Wanted: a half ring that seals the joint between a gas turbine's inner barrel and its first row of nozzles. Two halves, parted at shaft level, make the ring.

The ring lies in a groove in the barrel's rear face. The groove runs from radius 1,042 to 1,082.3 mm and is 33.2 mm deep. The flat rail of the nozzles stands 3 mm behind that face and begins at radius 1,050 mm. As the machine heats and cools, this gap changes by up to 2.5 mm either way, and the seal has to follow it.

Compressor air at up to 23 bar and 480 °C stands outside the ring. The pressure at its bore is lower. Nothing else is there to press the seal on. At the middle of each half the groove has a 12.6 mm round socket, centred on radius 1,085 mm, to stop the half creeping round. We use 24 halves a year.

With no spring in the groove, the air itself must push the seal onto the rail. I fold the ring like a bellows. Five 3 mm slits enter from the outside and from the bore in turn. The three outer ones fill with the high-pressure air, which spreads the folds against the groove's floor and the rail.

On flat faces that push would be too weak. The bore opens to the gas behind the first nozzles, which run choked, so it stands at about 0.55 x 23 = 13 bar and the seal works on 10 bar. The folds pass on the pressure over half their width, 19.9 N per mm of ring. Air creeping under flat faces would take back 16 N/mm at the rail and 19.9 N/mm at the floor, and the leaves at full stretch pull back another 4.6 N/mm. The seal would lift and leak as the gap opens. So both faces are recessed by 0.5 mm from the bore out to radius 1,072 mm. Under the 10 mm lands that remain, the air takes back only about 5 N/mm, and 19.9 - 5 - 4.6 = about 10 N/mm holds the seal shut.

Four leaves 1.2 mm thick share the 2.5 mm of travel and 0.2 mm of play, 0.68 mm each. Over 35.8 mm of free height that bends them to 3 x 180,000 x 1.2 x 0.68 / 35.8² = about 340 MPa. The 10 bar across each leaf adds 1.0 x 35.8² / (2 x 1.2²) = 445 MPa, which makes about 785 MPa. Alloy 625 yields at about 400 MPa and would take a set; leaves of 2 mm would still reach 730 MPa. So the halves are made of age-hardened alloy 718, which holds some 900 MPa at 480 °C.

The ring is 36 mm long, so it fills groove and gap with 0.2 mm of play. A solid 12 mm nose bears on the rail. A 12 mm lobe sits in the socket, and a small relief each side of its neck clears the socket's corners.

The halves stand 0.8° apart, 15 mm at each split, which lets them run some 300 K warmer than the barrel. Air slips past there and through the open ends of the folds and recesses: 2 x 15 x 8 + 8 x 3 x 38 + 8 x 0.5 x 30 = about 1,270 mm² at most, or 6% of the open joint's 19,800 mm².

Each half is water-jet cut from plate, with its outside, lobe and reliefs to size. A plasma cut is some 4 mm wide and 1 mm out, too coarse for 3 mm reliefs and 0.3 mm of clearance, and the lobe bars turning the outside. Then the faces with their recesses, the bore and the slits are turned. The plate is aged before it is cut, as the furnace would warp finished leaves.

The part in OpenSCAD (millimetres):

```openscad
// Barrel seal: the upper half. x runs along the shaft toward the compressor,
// and the barrel's rear face is at x = -1378.

$fn = 96;
RING_FN = 360;
eps = 0.1;

PLAY = 0.2;  // between the bore and the groove's inner wall
SHELL_FRONT = -1380;
SEAL_RAIL_R = 1050;
FACE_SEAL_T = 36;
FACE_SEAL_W = 40;
FACE_SEAL_LOBE = 12;
FACE_SEAL_GAP = 0.8;  // degrees between the halves
FACE_SEAL_NOSE = 12;
FACE_SEAL_LAND = 10;  // what bears of each face, at its outside
FACE_SEAL_RECESS = 0.5;
FOLDS = 5;
FOLD_SLIT = 3;
FOLD_LEAF = 1.2;  // of age-hardened alloy 718; alloy 625 would take a set
FOLD_WEB = 2;
LOBE_RELIEF_D = 3;  // each side of the lobe's neck, so that it clears the corners of its socket

// On the first nozzle's rail
seal_x = SHELL_FRONT + 2;
seal_gap = 3;
bore_r = SEAL_RAIL_R - 8;

rear = seal_x - seal_gap;
front = rear + FACE_SEAL_T;
inner = bore_r + PLAY;
outer = bore_r + FACE_SEAL_W;

// A rectangular section, from x0 to x1 and r0 to r1, turned about the x axis:
// over the upper half, unless an arc is given.
module ring(x0, x1, r0, r1, arc = 180, start = 0) {
    rotate([90, 0, 90])
        rotate([0, 0, start])
            rotate_extrude(angle = arc, $fn = RING_FN)
                translate([r0, x0])
                    square([r1 - r0, x1 - x0]);
}

// A cylinder along the x axis.
module lengthwise(x0, x1, y, z, d) {
    translate([x0, y, z])
        rotate([0, 90, 0])
            cylinder(d = d, h = x1 - x0);
}

// From the outside and from the bore in turn.
module slits() {
    for (k = [0 : FOLDS - 1]) {
        x = rear + FACE_SEAL_NOSE + k * (FOLD_SLIT + FOLD_LEAF);
        if (k % 2 == 0)
            ring(x, x + FOLD_SLIT, inner + FOLD_WEB, outer + FACE_SEAL_LOBE);
        else
            ring(x, x + FOLD_SLIT, inner - FACE_SEAL_LOBE, outer - FOLD_WEB);
    }
}

// In both faces, open to the bore, so that the air under them can't lift the seal.
module recesses() {
    ring(rear - eps, rear + FACE_SEAL_RECESS, inner - eps, outer - FACE_SEAL_LAND);
    ring(front - FACE_SEAL_RECESS, front + eps, inner - eps, outer - FACE_SEAL_LAND);
}

// Two folded half rings lie in a groove of a rear face. The air in their folds
// presses them on the face beyond the gap, which they follow by 2.5 either way.
difference() {
    union() {
        ring(rear, front, inner, outer, 180 - FACE_SEAL_GAP, FACE_SEAL_GAP / 2);
        lengthwise(rear, front, 0, outer + FACE_SEAL_LOBE / 4, FACE_SEAL_LOBE);
    }
    // necks
    for (side = [-1, 1])
        lengthwise(rear - eps, front + eps, side * (FACE_SEAL_LOBE - 1) / 2,
                   outer + LOBE_RELIEF_D / 2 - PLAY, LOBE_RELIEF_D);
    slits();
    recesses();
}
```
